- Carries the cable gland where a 10 mm control cable leaves an incubator's cabinet, and again where it enters the lid; 600 a year.
- Datum: the centre of a 38 mm round opening, the same in both places.
- Four screw points at (±26, ±20) mm. In the cabinet these take 4.2 mm tapping screws; in the lid, M4 screws.
- The walls are 1.5 mm painted steel and 4 mm plastic.
- Gland: M20 × 1.5, with a locknut 24 mm across flats behind the plate.
- The cable bends each time the lid opens.
- Hands and cleaning cloths reach the plate's edges; it meets water and ethanol.

The same plate serves both walls, since it bridges the opening and leaves the wall's thickness out of the gland's grip. It is 1.5 mm stainless 304, which needs no coat where it is wiped, laser-cut and then tumbled so that no sharp edge is left.

The middle hole is 20.3 mm for the M20 thread. The locknut measures 27.7 mm over its corners, so it sits inside the 38 mm opening, and the gland can be tightened on the plate before the plate is screwed on.

The outline is 68 × 55 mm with 4 mm corners. It overlaps the opening by at least 8.5 mm and leaves over 5 mm of metal outside each screw hole. Those holes are 4.8 mm, which passes both kinds of screw.

The model, in build123d:

```python
"""Gland plate."""

from build123d import *

CUT = Mode.SUBTRACT


def grid(us, vs, centre=(0, 0)):
    return [(centre[0] + u, centre[1] + v) for v in vs for u in us]


def corners(u, v, centre=(0, 0)):
    return grid((-u, u), (-v, v), centre)


SHEET = 1.5
CLEAR = 4.8
GLAND_PLATE = (68, 55)
GLAND_HOLES = corners(26, 20)


def holes(plane, d, points, reach=10):
    with Locations(plane), Locations(*points):
        Cylinder(d / 2, 2 * reach, mode=CUT)


def plate(size, r, t, z=0, centre=(0, 0), mode=Mode.ADD):
    with BuildSketch(Plane.XY.offset(z)) as s, Locations(centre):
        RectangleRounded(*size, r)
    extrude(s.sketch, t, mode=mode)


size = GLAND_PLATE
screws = GLAND_HOLES
r = 4
hole = 20.3

with BuildPart() as p:
    plate(size, r, SHEET)
    holes(Plane.XY, CLEAR, screws)
    if hole:
        holes(Plane.XY, hole, [(0, 0)])

result = p.part
```
